This upright plate closes the fork side of a pallet stacker's battery bay and holds its mast, which the rated load pulls toward the forks with 15 kN m. In mm from the truck's centreline / the floor, it stands on two arms 100 wide, centred at ±192.5 with tops at 85, keeps 30 off the floor, and meets side frames at ±392 that rise to 836 and have a relief slot above 800 to be backed; M12 mast screws sit at ±370 / 180, 220, 620 and 660, M10 post screws at ±365 / 812, 885 and 935, with the posts' outer faces at ±385 and a clear guard from 960 up. It also passes 32 mm cable and hose ways at ±365 / 775 and −200 and 210 / 790, and takes M6 at 169 and 251 / 804, M5 at 144 and 211 / 310 and 162 / 940, and M4 at −110 / 320 and 660 and −200 / 930; 300 a year.

The mast's two fixing levels lie 440 mm apart, so 15 kN m becomes 34 kN at each. The upper four M12 screws pull with 8.5 kN apiece, close to the side frames, which take the force on. The plate therefore needs no ribs.

I cut it flat from 10 mm S355. That thickness also takes the M4, M5 and M6 threads directly, so hoses, manifold and ties need no nuts on the battery side.

Two notches, 101 wide, let the plate come down over the arms and rest on their tops. It is 784 wide up to a shoulder at 830, which backs the frames' relief slots so that they can be welded shut. Above that it narrows to 770, flush with the posts, and ends at 957, just under the clear guard. Everything is in one plane, so the laser makes the whole outline and all but the small tapped holes in one setting.

The part in OpenSCAD (millimetres):

```openscad
// Mast bulkhead.

$fn = 96;

SIDES = [-1, 1];
CLEAR_10 = 11;
CLEAR_12 = 13.5;

function span(width, middle = 0) = [middle - width / 2, middle + width / 2];

BODY_HALF = 400;
FRAME_T = 8;
BODY_Z = 30;
INSIDE = BODY_HALF - FRAME_T;
MAST_WALL = [66, 76];
MAST_WALL_TOP = 957;
BAY_TOP = 852;
MAST_WALL_SHOULDER = 830;  // its edge backs the relief slot of each frame's fold, which is welded shut and dressed
TRUNK_Z = 775;
BAY_WAYS = [[-340, TRUNK_Z], [340, TRUNK_Z], [-200, 790], [210, 790]];  // cable and hose ways through the drive bulkhead; this plate shares the last two, and has its outer ones at POST_Y
WAY_D = 32;
FORK_Y = 192.5;
ARM_W = 100;
ARM_Z = [25, 85];
BLOCK_Y = 370;
BLOCK_Z = [200, 640];
BLOCK_BOLT_PITCH = 40;
MAST_BOLTS = [for (s = SIDES, middle = BLOCK_Z, z = span(BLOCK_BOLT_PITCH, middle)) [s * BLOCK_Y, z]];
MANIFOLD_SCREWS = [[-41, 14], [41, 14]];
POST = [60, 40, 4];
POST_Y = 365;
POST_OUT = POST_Y + POST[1] / 2;
POST_BOLTS = [for (s = SIDES, z = [812, 885, 935]) [s * POST_Y, z]];
CLAMP_REACH = 16;
TOP_R = 5;

TIES = [
    [-110, 320],  // mast foot
    [-110, 660],  // mast middle
    [-200, 930],  // cable riser
];
// the steel clamps of the hoses: place, turn; the low ones are reached over the lowest inner bridge
CLAMPS = [
    [[160, 310], 180],  // hose drop
    [[195, 310], 0],    // short hose
    [[178, 940], 180],  // hose riser
];

// A symmetric outline from its half.
function both_sides(half) = concat(half, [for (k = [len(half) - 1:-1:0]) [-half[k][0], half[k][1]]]);

module holes(diameter, spots) {
    for (at = spots) translate(at) circle(d = diameter);
}

notch = span(ARM_W + 1, FORK_Y);
half = [
    [notch[0], BODY_Z], [notch[0], ARM_Z[1]], [notch[1], ARM_Z[1]], [notch[1], BODY_Z],
    [INSIDE, BODY_Z], [INSIDE, MAST_WALL_SHOULDER], [POST_OUT, BAY_TOP],
    for (k = [0:24]) [POST_OUT - TOP_R + TOP_R * cos(k * 90 / 24), MAST_WALL_TOP - TOP_R + TOP_R * sin(k * 90 / 24)],
];

rotate([90, 0, 90])
    linear_extrude(MAST_WALL[1] - MAST_WALL[0])
        difference() {
            polygon(both_sides(half));
            holes(CLEAR_12, MAST_BOLTS);
            holes(CLEAR_10, POST_BOLTS);
            holes(WAY_D, [for (s = SIDES) [s * POST_Y, TRUNK_Z]]);
            holes(WAY_D, [BAY_WAYS[2], BAY_WAYS[3]]);
            holes(6, [for (at = MANIFOLD_SCREWS) BAY_WAYS[3] + at]);
            holes(4, TIES);
            holes(5, [for (clamp = CLAMPS) clamp[0] + [CLAMP_REACH * cos(clamp[1]), 0]]);
        }
```
